One contact of a 32 A, 400 V socket: it grips a plug pin in front and clamps a copper core of 2.5 to 10 mm² behind. Four per socket make 800,000 a year.

Heights from the panel face, forward positive, for the three phases; the neutral's contact, ring and seats lie 2.5 mm further forward, so that it makes before them. The 6 mm pin must touch first at 37.5 and stops at 9.5. A steel ring 5 mm wide, seated on a 7.4 mm diameter from 31.35 to 36.35, supplies about 54 N of grip. The plastic tube round the contact is 8.6 mm inside at the front; its rear end, at -3.7, must hold the contact against 25 N of pull. Its wall there lies 5.0 to 5.8 mm from the axis.

Behind that is a pocket of 10.3 × 8.3 mm with its floor at -16.5, which must keep the contact from turning. The core comes in on the axis, stripped 12 to 14 mm. An M4 screw crosses it at -13, tightened to 1.1 N m.

The contact needs a conductive tube in front and a solid threaded block behind. Both come from one drawn brass bar of 10 × 8 mm, turned down in front; C360 cuts cleanly at this volume. The bar's own section fits the pocket, and its corners, 6.4 mm from the axis, catch behind the tube's end.

The front is 7.8 mm across with a reamed 6.07 mm bore and a chamfered entry. Two crossed saw cuts, 28 mm deep, make four fingers. The ring's groove is 5.3 mm wide and leaves 12 mm² of brass, so 32 A means 2.7 A/mm².

The wire bore is 4.5 × 12 mm with a small funnel. About 4.4 mm of brass remains between its drill point and that of the pin's bore. The M4 thread runs through one wall only, 2.75 mm or nearly four turns, and the opposite wall backs the core.

The thinnest core sets the wire bore's depth. The insulation of 2.5 mm², about 4 mm across, can follow the copper in; with 12 mm stripped and the core pushed home, a bore 15 mm deep would let it end up to 3.8 mm inside, under the screw, whose near edge is only 1.5 mm in. In the 12 mm bore the insulation ends at most 0.8 mm inside, clear of the screw. With 14 mm stripped, up to 2 mm of copper stays bare behind the contact, within the carrier's wire entry, which is 4.5 mm long.

CAD program (OpenSCAD, mm):

```openscad
// Live sleeve.

$fn = 96;
eps = 0.01;

POINT = tan(31);  // of a 118 degree drill
PLAY = 0.3;
SPIGOT_END = -4;

// live pole
pin = 6;
screws = 1;
tip = 37.5;
shoulder = SPIGOT_END;
end = -16.5;

BLOCK = 10;  // drawn bar, 10 x 8
BLOCK_SIDE = 1;
BORE_PLAY = 0.07;
BORE_FLOOR = 3;
REAM = 0.17;
TUBE_OVER = 1.8;
SLIT_W = 0.8;
SLIT_L = 28;
PIN_FUNNEL = 0.55;
FUNNEL = 0.4;
RING_W = 5;
RING_SETBACK = 1;
RING_SINK = 0.2;
// pillar terminal, IEC 60999-1, 2.5 to 10 mm2
WIRE_D = 4.5;
WIRE_L = 12;  // keeps the insulation of a core stripped 12 short of the screw
SCREW_SETBACK = 3.5;
SCREW_STEP = 6.3;
SCREW_D = 4;

block_w = pin + 2 * BLOCK_SIDE;
outer_r = (pin + TUBE_OVER) / 2;
groove_r = outer_r - RING_SINK;
bore_r = (pin + BORE_PLAY) / 2;
wire_r = WIRE_D / 2;
drill_r = bore_r - REAM / 2;
groove = tip - RING_SETBACK;

module block() {
    translate([-BLOCK / 2, -block_w / 2, end])
        cube([BLOCK, block_w, shoulder - end]);
}

module tube() {
    rotate_extrude()
        polygon([
            [0, shoulder - eps],
            [outer_r, shoulder - eps],
            [outer_r, groove - RING_W - PLAY],
            [groove_r, groove - RING_W - PLAY],
            [groove_r, groove],
            [outer_r, groove],
            [outer_r, tip],
            [0, tip]
        ]);
}

module pin_bore() {
    rotate_extrude()
        polygon([
            [0, BORE_FLOOR - drill_r * POINT],
            [drill_r, BORE_FLOOR],
            [drill_r, BORE_FLOOR + 1],
            [bore_r, BORE_FLOOR + 1],
            [bore_r, tip - PIN_FUNNEL],
            [bore_r + PIN_FUNNEL, tip],
            [bore_r + PIN_FUNNEL, tip + eps],
            [0, tip + eps]
        ]);
}

module slits() {
    for (a = [0, 90])
        rotate([0, 0, a])
            translate([-BLOCK / 2, -SLIT_W / 2, tip - SLIT_L])
                cube([BLOCK, SLIT_W, SLIT_L + eps]);
}

module wire_bore() {
    translate([0, 0, end])
        rotate_extrude()
            polygon([
                [0, -eps],
                [wire_r + FUNNEL, -eps],
                [wire_r + FUNNEL, 0],
                [wire_r, FUNNEL],
                [wire_r, WIRE_L],
                [0, WIRE_L + wire_r * POINT]
            ]);
}

module screw_holes() {
    for (k = [0 : screws - 1])
        translate([0, 0, end + SCREW_SETBACK + k * SCREW_STEP])
            rotate([90, 0, 90])
                cylinder(d = SCREW_D, h = BLOCK);
}

difference() {
    union() {
        block();
        tube();
    }
    pin_bore();
    slits();
    wire_bore();
    screw_holes();
}
```
